- Houses the bearings of a track wheel's turning axle; a wheel runs at each end.
- Datum: mid-length.
- Bearings: two sealed 25 × 52 × 15, inner faces 36 from the datum. Shoulders on the axle stop their inner rings.
- Seals: two 32 × 52 × 7, starting 56 from the datum.
- Wheel backs turn 66 from the datum.
- Two frame plates, 8 to 9.5 thick, hold the hub through 70.15 holes, somewhere between 21 and 62 each side of the datum.
- Belt lugs pass 48 from the axis.
- Radial load up to 9 kN, reached when the track's motor pulls the belt hard in reverse; in grit, water and salt.
- The finished frame is too large for any machine tool in the shop.
- 560 a year.

Since nothing can be bored after welding, the hub must leave the lathe finished. It is turned from heavy S355 tube, 69.85 outside and 128 long, which leaves 2 to each wheel.

One straight bore takes both bearings and both seals, so it is cut in a single setting and the seats are in line. It is 52.1 rather than 52: welding is expected to draw it in by about half the difference, and retaining compound fills the rest round the standing outer rings.

The axle's shoulders already locate the bearings from inside, so the bore needs no shoulder. A 2.15 wide circlip groove starts 0.15 outboard of each bearing, which keeps the pair free of preload. The wall is 8.9, and 7.4 under the groove. Chamfered mouths lead the seals in.

CAD program (OpenSCAD, mm):

```openscad
// Wheel hub. One bore takes both bearings and both seals; a DIN 472 circlip stands outboard of each bearing

$fn = 96;

HUB_D = 69.85;
HUB_V = 64;
BEARING = [25, 52, 15];
BEARING_V = 36;
BEARING_PLAY = 0.15;
BEDDING = 0.1;
CLIP_GROOVE = 2.15;
CLIP_GROOVE_D = 55;

r = HUB_D / 2;
mouth = BEARING[1] / 2 + 1;
seat_r = (BEARING[1] + BEDDING) / 2;
clip = BEARING_V + BEARING[2] + BEARING_PLAY;

// A half section that is alike on both sides of z = 0, from its upper part listed from the inside round to the outside.
module mirrored_profile(half) {
    polygon(concat(
        half,
        [for (i = [len(half) - 1 : -1 : 0]) [half[i][0], -half[i][1]]]
    ));
}

rotate_extrude()
    mirrored_profile([
        [seat_r, clip],
        [CLIP_GROOVE_D / 2, clip],
        [CLIP_GROOVE_D / 2, clip + CLIP_GROOVE],
        [seat_r, clip + CLIP_GROOVE],
        [seat_r, HUB_V - 1],
        [mouth, HUB_V],
        [r - 1, HUB_V],
        [r, HUB_V - 1]
    ]);
```
